A spinning disc breaks a drone's spray liquid into drops. It hangs under a fixed head, on the motor's shaft.

Heights run downward from the head's end face, in mm:
- Liquid falls from a ring-shaped opening, between 5.8 and 16.5 mm radius.
- The shaft is 4 across with a flat 1.5 from its axis. A washer on its shoulder ends at 1.8. Below, an M4 thread runs from 7 to 14.5 for a nut.
- Speed: 12,000 rpm, with 0.05 N m available continuously.
- Full speed must hold up to 3.5 L/min. Drops should range from 100 to 400 µm as the speed changes, and be even.
- Pesticides and fertilisers, some gritty. The disc is a wearing part that pilots replace themselves, so it should be cheap.
- 10,000 a year, plus spares.

The motor's torque fixes the diameter. Bringing 0.058 kg/s up to rim speed takes flow × speed × radius². With 0.05 N m at 1,257 rad/s that allows a radius of 26 mm, so the disc is 52 mm across and its rim runs at 33 m/s.

I injection-mould it in acetal, cheap enough to throw away. Spinning loads the rim with only about 1.5 MPa.

The plate is 2 mm thick. Twelve vanes from 7 to 21 mm radius catch the liquid under the opening and bring it up to speed, so that it doesn't slip on a smooth face. Near the edge stand 30 round teeth, 2.2 mm thick and 4 mm high, which split the sheet evenly into threads and drops. Vanes and teeth stay at least 2 mm below the head.

A 9 mm hub reaches up to the washer, and the nut clamps the plate's back at 8 mm. The bore has a flat, so the drive doesn't rest on friction alone.

The model, in CadQuery:

```python
"""Atomizer disc. Vanes sling the liquid at a ring of teeth. Z runs down, and the head's end face lies at z = 178."""

import math
import cadquery as cq

HEAD_END = 178
DISC_D = 52
DISC_Z = 184


def tan(degrees):
    return math.tan(math.radians(degrees))


def drafted_block(length, width, z0, z1, draft, x=0):
    """A block centred on (x, 0), with its full size at z0; it narrows toward z1 by the draft angle."""
    inset = abs(z1 - z0) * tan(draft)
    return (
        cq.Workplane("XY", origin=(x, 0, z0))
        .rect(length, width)
        .workplane(offset=z1 - z0)
        .rect(length - 2 * inset, width - 2 * inset)
        .loft(ruled=True)
    )


SHOULDER_END, DISC_WASHER = HEAD_END + 1, (4.3, 9, 0.8)  # the nut clamps the disc on a washer, against the shaft's shoulder
DISC_HUB = SHOULDER_END + DISC_WASHER[2]

disc = cq.Workplane("XY", origin=(0, 0, DISC_Z + 2)).circle(DISC_D / 2).extrude(-2, taper=2)
hub = cq.Workplane("XY", origin=(0, 0, DISC_Z + 1)).circle(9 / 2).extrude(DISC_HUB - DISC_Z - 1, taper=1)

vane = drafted_block(14, 1.4, DISC_Z + 1, DISC_Z - 3.5, 1).val()
vanes = cq.Workplane("XY").polarArray(14, 0, 360, 12).eachpoint(lambda loc: vane.moved(loc))

teeth = (
    cq.Workplane("XY", origin=(0, 0, DISC_Z + 1))
    .polarArray(DISC_D / 2 - 1.8, 0, 360, 30)
    .circle(2.2 / 2)
    .extrude(-5, taper=2)
)

# D-shaped bore
bore = (
    cq.Workplane("XY", origin=(0, 0, DISC_Z + 2))
    .circle(4.2 / 2)
    .extrude(DISC_HUB - DISC_Z - 2, taper=0.6)
    .intersect(drafted_block(3 + 1.62, 6, DISC_Z + 2, DISC_HUB, 0.6, x=(1.62 - 3) / 2))
)

result = disc.union(hub).union(vanes).union(teeth).cut(bore)
```
